Thumb or forefinger changes a drill's direction by pushing a crossbar from one side of the tool to the other. Datum: the centre of the housing's opening, with the bar in the middle.

- Opening: through both walls, with round ends; 22.8 mm long and 7.8 mm high at the centre plane, and narrowed by its draft to 22.52 x 7.52 mm at the dish's floor. On each side it lies in a dish whose floor is 16 mm from the centre plane.
- Switch lever: comes up from below, 4 mm long and 3 mm wide, its middle 7 mm behind the datum and its top 1.5 mm above it. The bar must move it 3 mm to either side without noticeable slack. The switch has its own detent.
- From either end position the user must be able to push the bar back, by feel and with gloves.
- Dust gets into the opening, and nobody will oil it.
- Yearly quantity: 30,000.

Dry sliding in a dusty opening calls for acetal, which runs on nylon without oil. The bar follows the opening: 22 x 7 mm with round ends, 0.26 mm clear all round at the dish's floor, where the opening is narrowest.

It is 39 mm across, so in the middle it stands 3.5 mm out of each dish. Pushed over by 3 mm, it is nearly level with the dish on one side and 6.5 mm out on the other, where the thumb finds it. The ends have 1.5 mm chamfers and a small ridge for grip.

A slot from below, 3.15 mm wide, takes the last 5 mm of the lever with at most 0.15 mm of slack. It is 19 mm long, so it reaches the lever behind the middle. It is 5.5 mm deep, which gives 0.5 mm of clearance over the lever's top, or 0.24 mm with the bar down on the bottom of the opening, and leaves 1.5 mm over the slot. At 5 mm, the depth of the pockets, the bar would bear on the lever, and a lever that stands a little high would press it against the top of the opening.

A solid bar would sink as it cools, so two pockets, 9 mm across the tool, core it out from below and leave 2 mm on top. Their centres lie 8 mm from the middle and they end at 12.5 mm, so with the bar pushed over they stay 0.5 mm inside the dish's floor. Pockets of 13 mm that end 16.5 mm from the middle would core the ends better, but one would then reach 3.5 mm past the dish's floor and open a hole of 17 x 3.5 mm under the bar, where dust enters the tool. The ends are solid for 7 mm and may sink a little, which does less harm than the hole. The mould parts at half height, and the gate lies where the housing hides it.

CAD program (FreeCAD, mm):

```python
"""Reversing slide."""

import math

import FreeCAD as App
import Part
from FreeCAD import Vector

SLIDE_SIZE = (22, 39, 7)

long, across, high = SLIDE_SIZE

X = Vector(1, 0, 0)
Z = Vector(0, 0, 1)
DRAFT = math.tan(math.radians(0.5))


def drafted_block(x, y, height, x_in, y_in):
    """Block standing on z = 0, its sides leaning in by x_in and y_in at the top."""
    block = Part.makeWedge(
        -x / 2, 0, -y / 2, -y / 2 + y_in, -x / 2 + x_in,
        x / 2, height, y / 2, y / 2 - y_in, x / 2 - x_in,
    )
    block.rotate(Vector(0, 0, 0), X, 90)
    return block


def drafted_pocket(x, y, radius, height):
    """Drafted block with round corners, which narrow with the draft."""
    lean = height * DRAFT
    cx, cy = x / 2 - radius, y / 2 - radius
    parts = [drafted_block(2 * cx, y, height, 0, lean)]
    for px, py, angle in [(cx, cy, 0), (-cx, cy, 90), (-cx, -cy, 180), (cx, -cy, 270)]:
        corner = Part.makeCone(radius, radius - lean, height, Vector(0, 0, 0), Z, 90)
        corner.Placement = App.Placement(Vector(px, py, 0), App.Rotation(Z, angle))
        parts.append(corner)
    return drafted_block(x, 2 * cy, height, lean, 0).multiFuse(parts).removeSplitter()


r = high / 2
c = long / 2 - r
y0 = -across / 2
outline = Part.Wire([
    Part.LineSegment(Vector(-c, y0, r), Vector(c, y0, r)).toShape(),
    Part.Arc(Vector(c, y0, r), Vector(c + r, y0, 0), Vector(c, y0, -r)).toShape(),
    Part.LineSegment(Vector(c, y0, -r), Vector(-c, y0, -r)).toShape(),
    Part.Arc(Vector(-c, y0, -r), Vector(-c - r, y0, 0), Vector(-c, y0, r)).toShape(),
])
slide = Part.Face(outline).extrude(Vector(0, across, 0))
end_edges = [e for e in slide.Edges if abs(e.CenterOfMass.y) > across / 2 - 0.01]
slide = slide.makeChamfer(1.5, end_edges)

# cored from below; the pockets stay inside the dish's floor when the bar is pushed over
pocket = drafted_pocket(long - 5, 9, 1.5, high - 2)
core = [pocket.translated(Vector(0, y, -high / 2)) for y in (8, -8)]

# takes the switch's lever, and clears its top by 0.5
slot_lean = (high - 1.5) * DRAFT
lever_slot = drafted_block(long - 3, 3.15, high - 1.5, slot_lean, slot_lean)
lever_slot.translate(Vector(0, 0, -high / 2))
slide = slide.cut(core + [lever_slot])

# thumb ridges
ridges = [
    Part.makeBox(12, 0.8, 1.2, Vector(-6, y - 0.4, -0.6))
    for y in (across / 2, -across / 2)
]

result = slide.multiFuse(ridges).removeSplitter()
Part.show(result)
```
